Middle storey of a toy's clockwork motor, 100,000 a year. Datum: winding axis x = y = 0, underside z = 0; millimetres.

- Lower case: screw pilots at (8.6, −15), (−8.6, 24.8); 2 pegs at (−10.1, −13), (10.1, 22).
- Cover at z 15.8: screws at (−8.9, −18.7), (9.2, 11.6); peg holes at (10.1, −19.9), (10.1, 35.9).
- Mainspring: 22.8 across, 7 wide, under a gear at z 10.2. Its outer eye sits on a pin at (0, −13.1), pulling 23 N at worst. A 3 shaft passes through its centre.
- Governor, on 1.5 × 16 steel pins: (4.1, 20.0), (4.3, 28.4), (−3.7, 25.8), (−4.7, 33.1). Undersides at z 10.9, 8.0, 4.9, 2.8.
- The spring's pin is the same as the governor's. All five are knurled at the foot, to about 1.65, and their tops stand in blind holes in the cover.
- A 3.9 spindle passes at (−5.3, 13.5). Its 18.7 gear, z 13.9 to 15.5, overhangs the side.
- Below, stop a crown's rim lifting past z −2.2 at (2.6, 13.5). Keep clear of a 17.9 gear on the winding axis, z −1.9 to −0.3, and of the crown's own 13.1 gear on the spindle, z −2.3 to −0.3.
- Width available: 27.5.

Gear centres matter most here, so one moulding holds every pin. I choose ABS, which shrinks little and evenly. The tray is 25.6 mm wide at its top and 61 mm long, with a 1.4 mm floor and walls that thin to 1.4 mm at the top.

The spring lies in a round pocket, whose wall thins from 1.3 mm at its foot to 1.1 mm at the top. A window lets its tail out to the anchor pin. The pin holes are 1.49 mm, a press fit for the pins' knurls, and blind, so a pin can't work out downward. Each governor pin stands in a 3.8 mm post that ends 0.1 mm under its gear or the pallet; the post sets the height without a washer.

Where the large gear overhangs, the side wall is notched rather than the case widened. A small pad under the floor backs the crown's rim.

Two screws and two pegs join each neighbour: the pegs locate, the screws only clamp. The core forms all the pin holes, so their spacing doesn't depend on how the mould halves meet.

The model, in CadQuery:

```python
"""Motor tray. Heights count from the ground that the toy stands on: the tray's underside, z = 0 in the brief, lies at TRAY_Z."""

import math
import cadquery as cq

THIN = 1.4
RIB = 1.2
DRAFT = 0.6
SLOPE = math.tan(math.radians(DRAFT))
PLAY = 0.2  # running clearance of moulded pieces
LEAD = 0.3  # lead-in of holes and pegs
PILOT = 2.1
SCREW_HOLE = 2.9
BOSS_D = 5.4
SHAFT_D = 3
PIN_PRESS = 1.49
PIN_BOSS = 3.8
AXLE_Y = 13.5
TYRE_D = 44
AXLE_Z = TYRE_D / 2
MODULE = 0.5
MAIN_T = 42
SECOND_T = 16
CROWN_T = 28
DRAW_IN = 0.1  # light gears stand this much closer, or are this much fuller, since the load pushes them apart by their play
BRANCH_T = 36
GOV_PINION_T = 10
GOV_WHEEL_T = 24
CASE_W = 25.6
CASE_FRONT = -22.6
TRAY_REAR = 38.6
TRAY_Z = 29.3
COVER_Z = 45.1
FLOOR_Z = TRAY_Z + THIN
POCKET_R = 11.4
POCKET_WALL = 1.3
POCKET_TOP = 39.2
STRIP_T = 0.2
HOOK_R = 1
TAIL_L = 4.6
ANCHOR_WAY = -90
MAIN_Z = 39.5
SHANK_D = 3.9
GEAR_W, GOV_Z, GOV_DROP = 1.6, 40.2, 2.9
STAR_Z = 34.2
PALLET_AT = 5.2
PALLET_SPAN = 45
PALLET_T = 1.9
TRAY_SCREWS, COVER_SCREWS = ((8.6, -15), (-8.6, 24.8)), ((-8.9, -18.7), (9.2, 11.6))
TRAY_PEGS, COVER_PEGS, PEG_D, PEG_HOLE = ((-10.1, -13), (10.1, 22)), ((10.1, -19.9), (10.1, 35.9)), 2, 2.15


def polar(radius, angle, centre=(0, 0)):
    return centre[0] + radius * math.cos(math.radians(angle)), centre[1] + radius * math.sin(math.radians(angle))


def centres(teeth, mate):
    return MODULE * (teeth + mate) / 2


SECOND_WAY = 180 - math.degrees(math.asin(AXLE_Y / centres(MAIN_T, SECOND_T)))  # the crown stands over the axle
GOV_WAYS = (35, 88, 198, 98)  # from each pin of the governor to the next
SECOND_AT = polar(centres(MAIN_T, SECOND_T), SECOND_WAY)
GOV1_AT = polar(centres(BRANCH_T, GOV_PINION_T) - DRAW_IN, GOV_WAYS[0], SECOND_AT)
GOV2_AT = polar(centres(GOV_WHEEL_T, GOV_PINION_T) - DRAW_IN, GOV_WAYS[1], GOV1_AT)
STAR_AT = polar(centres(GOV_WHEEL_T, GOV_PINION_T) - DRAW_IN, GOV_WAYS[2], GOV2_AT)
PALLET_ARM = PALLET_AT / math.cos(math.radians(PALLET_SPAN))
PALLET_PIVOT = polar(PALLET_ARM, GOV_WAYS[3], STAR_AT)
PINION_X = SECOND_AT[0] + MODULE * CROWN_T / 2
CROWN_ROOT = 3.8
CROWN_Z = AXLE_Z + CROWN_ROOT
BRANCH_Z = COVER_Z - GEAR_W - 0.3
PALLET_Z = STAR_Z - PALLET_T - 0.2
GOVERNOR = ((GOV1_AT, GOV_Z), (GOV2_AT, GOV_Z - GOV_DROP), (STAR_AT, STAR_Z), (PALLET_PIVOT, PALLET_Z))  # place, foot
PIN_FLOOR = 0.7
PIN_SEAT = 2.8
PIN_Z = {at: min(TRAY_Z + PIN_FLOOR, foot - PIN_SEAT) for at, foot in GOVERNOR}
LAST_COIL = POCKET_R - STRIP_T / 2 - 0.02
ANCHOR_AT, ANCHOR_Z = polar(math.hypot(TAIL_L, LAST_COIL + HOOK_R), ANCHOR_WAY), FLOOR_Z - PIN_SEAT  # the pin that holds the spring's eye


def post(at, d, z0, z1, grow=-1):
    """An upright round of diameter d at z0, drafted toward z1: thinner (-1), thicker (1), twice as much (2) or not at all (0)."""
    height = abs(z1 - z0)
    foot, way = cq.Vector(*at, z0), cq.Vector(0, 0, math.copysign(1, z1 - z0))
    if not grow:
        return cq.Solid.makeCylinder(d / 2, height, foot, way)
    return cq.Solid.makeCone(d / 2, d / 2 + grow * SLOPE * height, height, foot, way)


def bore(d, start, land, end, at=(0, 0), relief=LEAD):
    """An upright hole that is straight from start over its land, and is relieved through a lead-in from there to end."""
    way = math.copysign(1, end - start)
    turn = start + way * land
    lead = cq.Solid.makeCone(d / 2, d / 2 + relief, LEAD, cq.Vector(*at, turn), cq.Vector(0, 0, way))
    return [post(at, d, start, turn, 0), lead, post(at, d + 2 * relief, turn + way * LEAD, end, 1)]


def pilot(mouth, floor, d=PILOT):
    """A drafted blind hole with a lead-in, between two points."""
    start = cq.Vector(*mouth)
    way = cq.Vector(*floor) - start
    depth = way.Length
    hole = cq.Solid.makeCone(d / 2, d / 2 - SLOPE * depth, depth, start, way)
    lead = cq.Solid.makeCone(d / 2 + LEAD, d / 2 - LEAD, 2 * LEAD, start, way)
    return cq.Workplane(obj=hole).union(lead)


def spigot(at, d, z0, z1):
    """An upright peg with a chamfered tip at z1."""
    return cq.Workplane(obj=post(at, d, z0, z1)).faces(">Z").edges().chamfer(LEAD)


def lead_in(at, d, z, way, lead=LEAD):
    """The lead-in of an upright hole that opens at z and runs up (1) or down (-1)."""
    return cq.Solid.makeCone(d / 2 + lead, d / 2 - lead, 2 * lead, cq.Vector(*at, z), cq.Vector(0, 0, way))


def case_outline(rear, inset=0.0):
    return (
        cq.Sketch()
        .push([(0, (CASE_FRONT + rear) / 2)])
        .rect(CASE_W - 2 * inset, rear - CASE_FRONT - 2 * inset)
        .reset()
        .vertices()
        .fillet(2.4 - inset)
    )


def case_tray(rear, z0, z1):
    """A floor, and a wall that thins toward its top."""
    body = (
        cq.Workplane("XY", origin=(0, 0, z0))
        .placeSketch(case_outline(rear, -SLOPE * (z1 - z0)))
        .extrude(z1 - z0, taper=DRAFT)
    )
    hollow = (
        cq.Workplane("XY", origin=(0, 0, z1))
        .placeSketch(case_outline(rear, THIN))
        .extrude(z0 + THIN - z1, taper=DRAFT)
    )
    return body.cut(hollow)


def notch(at, angle, length, width, z0, z1):
    """A drafted window, open at the top, where a gear stands through a wall."""
    return (
        cq.Workplane("XY", origin=(*at, z1))
        .transformed(rotate=(0, 0, angle))
        .rect(length, width)
        .extrude(z0 - z1, taper=DRAFT)
    )


def shank_hole():
    """The crown's shank passes clear through it."""
    return pilot((*SECOND_AT, TRAY_Z), (*SECOND_AT, MAIN_Z), SHANK_D + 2 * PLAY)


tray = case_tray(TRAY_REAR, TRAY_Z, COVER_Z)
tray = tray.union(post((0, 0), 2 * (POCKET_R + POCKET_WALL), FLOOR_Z, POCKET_TOP))
tray = tray.union(post(SECOND_AT, SHANK_D + 3, FLOOR_Z, MAIN_Z - 0.1))
for at in COVER_SCREWS:
    tray = tray.union(post(at, BOSS_D + 0.3, FLOOR_Z, COVER_Z))
for at in COVER_PEGS:
    tray = tray.union(post(at, PEG_D + 1.2, FLOOR_Z, COVER_Z))
    tray = tray.union(spigot(at, PEG_D, COVER_Z, COVER_Z + THIN))
for at, foot in GOVERNOR:
    tray = tray.union(post(at, PIN_BOSS, FLOOR_Z, foot - 0.1))
for at, z in ((PALLET_PIVOT, PIN_Z[PALLET_PIVOT]), (ANCHOR_AT, ANCHOR_Z)):
    tray = tray.union(post(at, PIN_BOSS, TRAY_Z, z - RIB))
tray = tray.union(post((PINION_X + 0.9, AXLE_Y), 2.2, TRAY_Z, CROWN_Z + RIB + 0.1))  # backs the crown's rim over the pinion

tray = tray.cut(post((0, 0), 2 * POCKET_R, FLOOR_Z, MAIN_Z, 1))
tray = tray.cut(notch(polar(POCKET_R + 0.5, ANCHOR_WAY - 6), ANCHOR_WAY - 6, 4, 6.2, FLOOR_Z, MAIN_Z))  # the spring's tail goes out to its pin
tray = tray.cut(post(ANCHOR_AT, PIN_PRESS, ANCHOR_Z, FLOOR_Z, 0)).cut(lead_in(ANCHOR_AT, PIN_PRESS, FLOOR_Z, -1))
tray = tray.cut(notch((-CASE_W / 2, AXLE_Y), 0, 5, 15.5, BRANCH_Z - 0.4, COVER_Z))
tray = tray.cut(shank_hole())
for at in COVER_SCREWS:
    tray = tray.cut(pilot((*at, COVER_Z), (*at, FLOOR_Z)))
for d, places in ((SHAFT_D + PLAY, [(0, 0)]), (SCREW_HOLE, TRAY_SCREWS), (PEG_HOLE, TRAY_PEGS)):
    for at in places:
        tray = tray.cut(post(at, d, TRAY_Z, FLOOR_Z, 0))
for at, foot in GOVERNOR:
    for piece in bore(PIN_PRESS, PIN_Z[at], min(foot - 0.1 - LEAD - PIN_Z[at], 4), foot + 1, at, 0.1):
        tray = tray.cut(piece)

result = tray
```
